A flexible hose brings cooled air from a roof cooler back into a control cabinet. At each end it is pushed over a spigot that stands square on a flat steel wall. One design serves both ends.

- Wall: 2 mm steel with a round hole of 146 mm. The spigot is centred on it and must not narrow it.
- Hose: 150 mm bore. Its end stops 8 mm from the wall.
- Hose clip: a 12 mm band, 12 to 24 mm from the wall. The spigot must not give way under it.
- At the tighter end the hose begins to bend 52 mm from the wall; the spigot has to end before that.
- The joint to the wall must be airtight, with oil mist outside.
- Two per cabinet, 300 a year.

This is a plain ring, 150 mm outside and 146 mm inside. The outside fits the hose's bore, and the inside is flush with the hole in the wall, so the air meets no step there. The only step is the spigot's own 2 mm edge inside the hose.

The length of 35 mm follows from the hose. It covers the spigot from 8 mm on, so 27 mm of hose are supported, and 11 mm of spigot remain beyond the clip, so it can creep that far and still hold. The bend starts 52 mm out, 17 mm past the spigot's end, so the edge doesn't press into the curve.

A strip of 2 mm DC01, about π × 148 = 465 mm long, is laser cut, rolled and seam welded. At 300 a year that needs no tool of its own. The 2 mm wall stays round under the clip and can be welded all round to a wall of the same thickness. The spigot is then powder coated with the part it stands on.

CAD program (build123d, mm):

```python
"""Hose spigot."""

from build123d import *

SHEET = 2
HOSE_BORE = 150
SPIGOT_L = 35
CUT, MIDDLE = Mode.SUBTRACT, [(0, 0)]


def across(along, at):
    return {"x": Plane.YZ.offset(at), "y": Plane.XZ.offset(-at), "z": Plane.XY.offset(at)}[along]


def pull(sketch, span, along, mode, at=MIDDLE):
    """Extrudes the sketch over the span, and patterns it at the given places."""
    plane = across(along, 0)
    feature = extrude(sketch.sketch, amount=span[1] - span[0], dir=[float(along == a) for a in "xyz"], mode=Mode.PRIVATE)
    with Locations(*[plane.from_local_coords(tuple(p)) for p in at]):
        add(feature, mode=mode)


def boss(d, span, at=MIDDLE, along="z", mode=Mode.ADD):
    with BuildSketch(across(along, span[0])) as sketch:
        Circle(d / 2)
    pull(sketch, span, along, mode, at)


def holes(d, span, at=MIDDLE, along="z"):
    boss(d, span, at, along, CUT)


outer = HOSE_BORE
bore = HOSE_BORE - 2 * SHEET
height = SPIGOT_L

with BuildPart() as ring:
    boss(outer, (0, height))
    holes(bore, (0, height))

result = ring.part
```
